Design the fixed ring of the output bearing in a small robot joint. It carries a 1.5 kg load on a 100 mm arm. Heights are from its rear face.

- Rollers: 28, each 2.5 across and 2.3 long, lying crosswise by turns on a 28 circle at height 7.5. They go in after the inner ring, 27.4 across, is in place.
- The closing plug is 3.48 across and 5.4 long, at 56.25°. A 1.5×10 spring pin, parallel to the axis, crosses it 3.5 outside the roller circle.
- Lip seal, 30.8 outside, at 9.9 to 11.5.
- The gear ring below is 40 across, with a pilot of 28.58. An O-ring 28.6×0.6 lies round the pilot and needs 25% squeeze.
- Ten M1.6×14 screws on a 35.5 circle, their heads seated at 10.2: eight pan heads every 45° from 22.5°, and cap heads at 0° and 180°.
- Customers want spare M2 threads on the front face.

Yearly need: 2,000.

Rolling contact asks for hard steel, so the ring is 100Cr6. It is turned and drilled soft; then the raceway is induction hardened and ground, and the ring blackened.

It is 40 across, flush with the gear ring, and 11.5 high, up to the seal's front. The bore is 28.6, 0.3 clear of the roller circle on each side. The raceway is a 90° V with a relief at its root for the wheel.

A roller lying at 45° needs (2.5 + 2.3) / √2 = 3.39, so the loading hole is 3.5. Midway between a screw and a spare thread it keeps at least 0.7 of steel to each. The pin hole stops 1 short of the front face.

A rebate 0.45 deep at the rear squeezes the 0.6 O-ring by 25%. Pan heads sink into 3.4 pockets, 1.3 deep; the two cap screws lie in slots open to the rim, and stand 0.3 proud. Six M2 threads fill the free places on the screw circle.

CAD program (build123d, mm):

```python
"""Mini outer ring. Its rear face lies at z = 38.7, and +z points to its front face."""

import math
from collections import namedtuple
from functools import cache
from types import SimpleNamespace
from build123d import *

EDGE = 0.2  # break on every turned edge
SPIGOT = 1.5  # length of the flexspline's and the end plate's pilots
WALL = 0.8  # shoulders behind bearings and seals
RACE_GAP = 0.6  # on diameter, each side of the roller circle
SPRING_ROOM = 0.7  # fitted height of the wave spring
TURN_ROOM = 1  # air round the stator's end turns
FLOOR = 1.4  # of the rear covers under their screws
SHORT_POST = 4  # spacers between board and cover
CHIP_H = 1.0  # height of sensors and power chips
CODE_GAP = 0.4  # between sensor and code ring
PITCH = {1.6: 0.35, 2: 0.4, 2.5: 0.45, 3: 0.5, 4: 0.7}  # ISO 261 coarse
CLEAR = {1.6: 1.8, 2: 2.2, 2.5: 2.7, 3: 3.2, 4: 4.5}
Screw = namedtuple("Screw", "standard d length")
Bearing = namedtuple("Bearing", "number bore od width")
Holes = namedtuple("Holes", "name mouths d depth tapped through flat sink reamed", defaults=(False, False, False, 0, False))
Slots = namedtuple("Slots", "name pcd angles width z depth")


def spaced(count, first=0):
    return [first + k * 360 / count for k in range(count)]


PLAIN = dict(collar_h=0, seal_w=0, root_w=0.8, spring_t=0.15, under_board=SHORT_POST)


def module(*tables, **sizes):
    """One type's sizes, and the heights that follow from them."""
    m = SimpleNamespace(**{key: value for table in (PLAIN, *tables, sizes) for key, value in table.items()})
    m.rim_top = m.face + m.rim_t
    m.ring_z = m.rim_top + m.spacer_t
    m.boss_top = m.face + m.boss_h
    m.gear_z = m.boss_top + 0.6
    m.gear_top = m.gear_z + m.gear_w
    m.ring_bore, m.inner_d = m.race_d + RACE_GAP, m.race_d - RACE_GAP
    m.lip_top = m.ring_top + m.collar_h
    m.seal_z = m.boss_top - m.seal_w
    m.front_z = m.seal_z - WALL - m.front.width
    m.stack_top = m.front_z - TURN_ROOM - m.end_turn
    m.stack_z = m.stack_top - m.stack
    m.plate_in = m.housing_z - m.dish
    m.rear_z = m.plate_in - 0.2 - m.rear.width
    m.spring_z = m.rear_z - SPRING_ROOM
    m.cup_seat = m.web_z + SPIGOT
    m.clamp_z = m.cup_seat - m.cup_boss_t - m.clamp_t
    m.board_top = m.board_z + m.board_t
    m.code_z = m.board_top + CHIP_H + CODE_GAP
    m.plate_back = m.board_top + m.post_h
    m.floor_top = m.board_z - m.under_board
    m.foot = m.board_z - SHORT_POST - FLOOR
    return m


MINI = module(
    name="Mini", shared={},
    # outside
    body_d=40, housing_z=18, face=37.3, rim_t=1.4, spacer_t=0, ring_d=40, ring_top=50.2, inner_top_d=30.6, inner_top=54.7,
    out_d=31, out_z=54.7, top=57.5, bore=6, bore_edge=0.5, recess_d=20, recess=0.3,
    side_thread=2, side_angles=spaced(8, 22.5), side_z=32.4, side_depth=3.5,
    ring_pcd=35.5, ring_angles=spaced(8, 22.5), ring_screw=Screw("ISO7045", 1.6, 14), ring_sink=1.3, ring_pocket=3.4,
    out_pcd=27, out_angles=[a for a in spaced(12) if a % 90], out_thread=2, out_screw=Screw("ISO7045", 1.6, 3), out_sink=1.6, out_pocket=4.2,
    # output bearing
    race_d=28, race_z=46.2, roller=2.5, rollers=28, root_w=0.5, inner_z=43.8, lip_od=30.8, lip_w=1.6, plug_at=56.25, plug_d=3.5, plug_length=5.4, pin_d=1.5, pin_length=10, pin_out=3.5,
    # size 8 gear
    gear_size=8, cup_id=20, cup_wall=0.15, band_d=20.9, gear_w=3.5, cam=(14.8, 14.4), balls=17, boss_d=24, boss_h=2, cord=0.6,
    web_z=49.2, cup_boss_d=14.6, cup_boss_t=2, clamp_t=1, cup_pcd=11.4, cup_count=8, cup_screw=Screw("ISO4762", 1.6, 5), pilot_d=20,
    # motor; its sealed front bearing keeps the gear's grease out
    stator_d=30, stator_bore=18, stack=10.5, end_turn=1.8, rotor_bore=14, key_at=75, front=Bearing("6702", 15, 21, 4), rear=Bearing("6701", 12, 18, 4),
    tube_d=8, tube_seal=(11, 2), tube_bearing=Bearing("MR117", 7, 11, 3), dish=0, plate_rim=0,
    # rear end
    cover_wall=1, post_pcd=33.4, post_angles=spaced(3, 15), post_af=3, post_h=8, post_thread=5, cover_screw=Screw("ISO4762", 1.6, 4),
    board_d=37.4, board_z=7, board_t=1, board_bore=9.2, code_d=(15, 17.4, 23.4), code_thread=11, pole_pairs=25,
    motor_pin_pcd=26, phase_angles=(160, 172, 184), sensor_angles=(282, 292), motor_pin=0.8,
    pad_at=225, pad_pcd=23, pad=(7.5, 11.5), sockets=[("socket", 75)],
    rated=1.65, peak=3.3, rpm=59, payload=1.5)
SIZE_17 = dict(
    shared=dict.fromkeys(["end plate", "rear bearing inner", "rear bearing outer", "front bearing inner", "front bearing outer", "wave spring", "shaft seal",
                          "flexible bearing", "clamp ring", "rollers", "lip seal", "lower O-ring", "upper O-ring", "motor code ring", "driver board",
                          "power socket", "bus socket", "brake socket", "pin socket", "short spacer", "thermal pad", "cover screw", "loading plug", "lead sleeve", "flexspline screw"], "Size 17"),
    body_d=70, rim_t=2.5, race_d=54, roller=3, rollers=44, lip_od=57, lip_w=1.9, plug_d=4.5, plug_length=7.4, pin_d=2, pin_out=5,
    gear_size=17, cup_id=42, cup_wall=0.3, band_d=43.6, gear_w=6.2, cam=(29.8, 28.9), balls=23, boss_d=46, boss_h=2, cord=1,
    cup_boss_d=30, cup_boss_t=2.5, clamp_t=1.5, cup_pcd=24, cup_count=12, cup_screw=Screw("ISO4762", 3, 8),
    stator_d=54, stator_bore=33, end_turn=2.1, rotor_bore=27, key_at=45, front=Bearing("6706", 30, 37, 4), rear=Bearing("6705", 25, 32, 4), spring_t=0.25, dish=1.5, plate_rim=2.5,
    cover_wall=1.5, post_pcd=59.5, post_angles=spaced(4), post_af=4.5, post_thread=9, cover_screw=Screw("ISO7380", 2.5, 4),
    board_d=66, board_z=6.9, board_t=1.6, board_bore=19.2, under_board=3, code_d=(26.4, 28, 34), code_thread=23, pole_pairs=38,
    motor_pin_pcd=48.4, phase_angles=(203, 225, 247), sensor_angles=(300, 308), motor_pin=1.5,
    inner_socket=("brake socket", 335, 28.5), brake_pcd=41.5, brake_screws=spaced(3, 90), brake_screw=Screw("ISO4762", 2, 16),
    pad_at=225, pad_pcd=37, pad=(6, 28), sockets=[("power socket", 45), ("bus socket", 117), ("bus socket", 149)], rpm=25)
LARGE = module(
    SIZE_17, name="Large",
    # outside
    neck_d=65, neck_top=27.5, housing_z=19.5, face=39, spacer_t=5.5, ring_d=70, ring_top=55.5, inner_top_d=55.6, inner_top=61,
    out_d=56.6, out_z=64.5, top=69.3, bore=16, bore_edge=1.2, recess_d=43, recess=0.3,
    side_thread=3, side_angles=spaced(16, -6.5), side_z=33.6, side_depth=4.5,
    ring_pcd=64, ring_angles=spaced(16), ring_screw=Screw("ISO4762", 3, 20), ring_sink=3.2, ring_pocket=6,
    out_pcd=50, out_angles=[a for a in spaced(20) if a % 90], out_thread=2.5, out_screw=Screw("ISO7045", 2.5, 10), out_sink=2.1, out_pocket=6,
    # inside; the sealed front bearing keeps the gear's grease from the motor
    race_z=50.8, inner_z=48.2, plug_at=56.25, pin_length=6, web_z=56.8, pilot_d=36, stack=12, tube_d=18, tube_seal=(24, 3), tube_bearing=Bearing("6703", 17, 23, 4), post_h=6,
    rated=16, peak=45, payload=15)
FLANGED = module(
    SIZE_17, name="Flanged",
    # outside
    face=60, spacer_t=5, ring_d=71, ring_top=84.5, inner_top_d=53.4, inner_top=91.5, out_d=54, out_z=91.5, top=98.5, bore=9, bore_edge=0.3,
    flange_d=96, flange_pcd=87, flange_hole=3.4, dowel_d=4, dowel_angles=spaced(2, 112.5),
    ring_pcd=65, ring_angles=spaced(8), ring_screw=Screw("ISO4762", 2.5, 30), ring_sink=3.5, ring_pocket=5,
    out_pcd=44, out_angles=[a + side for a in spaced(4) for side in (-15, 15)], out_thread=3, out_screw=Screw("ISO4762", 3, 8), out_sink=3.3, out_pocket=6.2,
    pilot_d=31.5, pilot_h=3, disc_d=22.5, disc_top=98, disc_pcd=17, disc_angles=spaced(6, 15), disc_screw=Screw("ISO4762", 2, 8), disc_pocket=4.1,
    # inside and behind the flange
    housing_z=32.5, race_z=78, inner_z=74, plug_at=247.5, pin_length=12, web_z=84, boss_h=3, seal_w=4, stack=17, disc_z=92, spline_pin=(3, 6), spline_pin_angles=spaced(2, 22.5),
    tube_d=12, tube_seal=(18, 3), tube_bearing=Bearing("6700", 10, 15, 4), post_h=19,
    brake_d=46, brake_coil=9, brake_leaf=1.5, brake_flats=23.5,
    rated=31, peak=66, payload=30)
MINI_NOTCHES = spaced(2)
MINI_SPARES = [a for a in spaced(8) if a not in MINI_NOTCHES]
UP = (Align.CENTER, Align.CENTER, Align.MIN)


def polar(d, angle, z=0):
    return Vector(d / 2 * math.cos(math.radians(angle)), d / 2 * math.sin(math.radians(angle)), z)


def broken(section):
    """The section with a chamfer on each square outside corner."""
    section = [p for p, q in zip(section, section[1:] + section[:1]) if math.dist(p[:2], q[:2]) > 1e-6]
    points = [Vector(p[0] / 2, p[1]) for p in section]
    sense = sum(a.cross(b).Z for a, b in zip(points, points[1:] + points[:1]))
    out = []
    for k, p in enumerate(points):
        back, on = points[k - 1] - p, points[(k + 1) % len(points)] - p
        size = section[k][2] if len(section[k]) > 2 else min(EDGE, back.length / 2.5, on.length / 2.5)
        if size and p.X and abs(back.dot(on)) < 1e-6 and on.cross(back).Z * sense > 0:
            out += [p + back.normalized() * size, p + on.normalized() * size]
        elif abs(on.cross(back).Z) > 1e-9:
            out.append(p)
    return [(round(2 * p.X, 4), round(p.Y, 4)) for p in out]


def half_section(section):
    with BuildSketch(Plane.XZ) as sketch:
        Polygon(*[(d / 2, z) for d, z in section], align=None)
    return sketch.sketch


def from_front(pcd, angles, z):
    return [(polar(pcd, a, z), Vector(0, 0, -1)) for a in angles]


def from_rear(pcd, angles, z):
    return [(polar(pcd, a, z), Vector(0, 0, 1)) for a in angles]


def from_side(d, angles, z):
    return [(polar(d, a, z), -polar(2, a)) for a in angles]


def tapped(name, mouths, d, engaged, **more):
    """Blind threads that run 1.5 pitches past the screw's tip."""
    return Holes(name, mouths, d, round(engaged + 1.5 * PITCH[d] + 0.04, 1), tapped=True, **more)


def drilled_depth(holes):
    return holes.depth + (1.6 * PITCH[holes.d] if holes.tapped and not holes.through else 0)


def drill(patterns):
    """Cuts hole patterns into the part that is being built."""
    for h in patterns:
        with Locations(*[Location(Plane(at, z_dir=way)) for at, way in h.mouths]):
            Cylinder(h.d / 2, h.depth, align=UP, mode=Mode.SUBTRACT)
            if h.tapped and not h.through:
                Cylinder((h.d - PITCH[h.d]) / 2, drilled_depth(h), align=UP, mode=Mode.SUBTRACT)
            if h.sink:
                Cone(h.sink / 2, h.d / 2 - 0.1, (h.sink - h.d) / 2 + 0.1, align=UP, mode=Mode.SUBTRACT)


def slot(patterns):
    """Cuts screw head pockets that are open to the rim."""
    for s in patterns:
        with BuildSketch(Plane.XY.offset(s.z)) as sketch:
            with Locations(*[Location(polar(s.pcd + 2 * s.width, a), a) for a in s.angles]):
                SlotCenterToCenter(2 * s.width, s.width)
        extrude(sketch.sketch, -s.depth, mode=Mode.SUBTRACT)


def turned(section, holes=(), slots=()):
    with BuildPart() as part:
        revolve(half_section(section), Axis.Z)
        slot(slots)
        drill(holes)
    return part.part


def raceway(m, land_d, way):
    """A 90 degree V with its relief, from the front edge to the rear; way is +1 in the outer ring, -1 in the inner."""
    half = m.roller / math.sqrt(2)
    mouth, neck, root = half - RACE_GAP / 2, m.race_d + way * (2 * half - m.root_w), m.race_d + way * (2 * half + 0.2)
    return [(land_d, m.race_z + mouth), (neck, m.race_z + m.root_w / 2), (root, m.race_z + m.root_w / 2),
            (root, m.race_z - m.root_w / 2), (neck, m.race_z - m.root_w / 2), (land_d, m.race_z - mouth)]


def gland(m):
    """Outside diameter and depth of the O-ring rebate round the circular spline: 25% squeeze."""
    return m.ring_bore + 3 * m.cord, 0.75 * m.cord


def skirt_z(m):
    """Over a spacer or flange the ring has a skirt, which reaches down the circular spline's pilot to the O-ring"""
    return m.rim_top + gland(m)[1]


def outer_ring_section(m):
    od, lip_z = gland(m)[0], m.lip_top - m.lip_w
    mouth = [(m.ring_bore, skirt_z(m)), (od, skirt_z(m)), (od, m.ring_z, 0 if m.spacer_t else 0.1)]
    collar = [(m.collar_d, m.ring_top), (m.collar_d, m.lip_top)] if m.collar_h else []
    return broken([(m.ring_d, m.ring_z), (m.ring_d, m.ring_top, 0.3), *collar, (m.lip_od, m.lip_top), (m.lip_od, lip_z), (m.ring_bore, lip_z), *raceway(m, m.ring_bore, 1), *mouth])


def outer_ring_holes(m):
    height = m.ring_top - m.ring_z
    holes = [Holes("ring screws", from_front(m.ring_pcd, m.ring_angles + (MINI_NOTCHES if m is MINI else []), m.ring_top), CLEAR[m.ring_screw.d], height, through=True),
             Holes("loading hole", from_side(m.ring_d, [m.plug_at], m.race_z), m.plug_d, (m.ring_d - m.race_d) / 2, through=True, reamed=True),
             Holes("plug pin", from_rear(m.race_d + 2 * m.pin_out, [m.plug_at], m.ring_z), m.pin_d, m.pin_length + 0.5)]
    if m in (MINI, FLANGED):
        holes.append(Holes("screw heads", from_front(m.ring_pcd, m.ring_angles, m.ring_top), m.ring_pocket, m.ring_sink, flat=True))
    if m is MINI:
        holes.append(tapped("spare mounting holes", from_front(m.ring_pcd, MINI_SPARES, m.ring_top), 2, 2.4))
    return holes


def outer_ring_slots(m):
    angles = MINI_NOTCHES if m is MINI else m.ring_angles if m is LARGE else []
    return [Slots("screw head pockets", m.ring_pcd, angles, m.ring_pocket, m.ring_top, m.ring_sink)] if angles else []


@cache
def make_mini_outer_ring():
    return turned(outer_ring_section(MINI), outer_ring_holes(MINI), outer_ring_slots(MINI))


result = make_mini_outer_ring()
```
